- Closes the underside of a robot's cast base and carries the electrics rack inside it. 400 a year.
- Datum: centre of the base's round front, in the mounting face; x runs to the rear.
- Recess in the base: front radius 75.5, sides at y = ±75.5, rear at x = 150 with corners of 9.5, 4.5 mm deep. The opening inside it has radius 65 and ends at x = 144.
- A foam seal on the recess floor is 1 mm thick when squeezed.
- M3 threads in that floor: (-60.2, ±34.8), (0, ±69.5), (65, ±69.5), (130, ±69.5).
- The rack's foot, 3 mm thick, has M3 threads at (78, ±38) and (84, 0). Rack and boards weigh about 0.5 kg; plugs are pushed on by hand.
- The base stands on a flat plinth, so nothing may reach below the mounting face. Splashes reach the joint.

The recess leaves 3.5 mm between the squeezed seal and the plinth. I use 3 mm steel sheet, so the plate lies 0.5 mm inside the mounting face and the casting alone stands on the plinth. Thinner sheet would bow more between screws, and the seal needs an even squeeze.

The outline follows the recess with 0.5 mm of play: radius 75, rear edge at 149.5, corners of 9. A laser cuts it with all eleven holes, and zinc plating protects it from splashes.

Every screw head must disappear, so all eleven holes are countersunk from below for M3 flat heads. The cone is 6.7 across and 1.7 deep, which leaves 1.3 mm of straight hole. Three of the screws hold the rack, so rack and plate go in as one unit.

The longest edge without a screw is the rear one, 139 mm between holes. That is where I'd look first in the spray test.

The model, in build123d:

```python
"""Bottom plate. Here z = 0 is its underside, which lies 0.5 mm above the mounting face."""

import math
from build123d import *

def tan(angle):
    return math.tan(math.radians(angle))


def polar(r, angle, centre=(0, 0)):
    return centre[0] + r * math.cos(math.radians(angle)), centre[1] + r * math.sin(math.radians(angle))


def both(*points):
    """Each point, and its twin across the middle plane."""
    return [(x, side * y) for x, y in points for side in (1, -1)]


CLEAR = {3: 3.4, 4: 4.5, 5: 5.5, 6: 6.6, 8: 9}
SINK = 2.24                                    # ISO 10642: head diameter over thread diameter
BOTTOM_T = 3
BOTTOM_R = 75
BOTTOM_REAR = 149.5
BOTTOM_CORNER = 9
BOTTOM_SCREWS = both(polar(69.5, 150), (0, 69.5), (65, 69.5), (130, 69.5))
RACK_SCREWS = [(78, 38), (78, -38), (84, 0)]


def post(points, d, z0, z1, plane=Plane.XY, mode=Mode.ADD):
    with Locations(plane), Locations(*[(x, y, (z0 + z1) / 2) for x, y in points]):
        Cylinder(d / 2, abs(z1 - z0), mode=mode)


def bore(points, d, z0, z1, plane=Plane.XY):
    post(points, d, z0, z1, plane, Mode.SUBTRACT)


def countersink(points, d, z, depth, plane=Plane.XY):
    """A 90 degree cone, d across in the face at z."""
    radii = (d / 2, d / 2 - abs(depth))
    with Locations(plane), Locations(*[(x, y, z + depth / 2) for x, y in points]):
        Cone(*(radii if depth > 0 else radii[::-1]), abs(depth), mode=Mode.SUBTRACT)


def sunk_hole(points, d, z, depth):
    bore(points, CLEAR[d], z, z + depth)
    countersink(points, SINK * d, z, math.copysign((SINK * d - CLEAR[d]) / 2, depth))


def layer(plan, z0, z1, mode=Mode.ADD, plane=Plane.XY, taper=0):
    """Extrudes a plan from z0 to z1; with taper it narrows toward z1."""
    extrude(plane.offset(z0) * plan, amount=abs(z1 - z0), dir=plane.z_dir * math.copysign(1, z1 - z0), taper=taper, mode=mode)


def base_plan(r, rear, corner, taper=0):
    """Round in front, square behind."""
    x, y = polar(r, 90 - taper)
    tail = y - (rear - x) * tan(taper)
    with BuildSketch(mode=Mode.PRIVATE) as plan:
        with BuildLine():
            ThreePointArc((x, y), (-r, 0), (x, -y))
            Polyline((x, -y), (rear, -tail), (rear, tail), (x, y))
        make_face()
        fillet(plan.vertices().group_by(Axis.X)[-1], corner)
    return plan.sketch


with BuildPart() as plate:
    layer(base_plan(BOTTOM_R, BOTTOM_REAR, BOTTOM_CORNER), 0, BOTTOM_T)
    sunk_hole(BOTTOM_SCREWS + RACK_SCREWS, 3, 0, BOTTOM_T)

result = plate.part
```
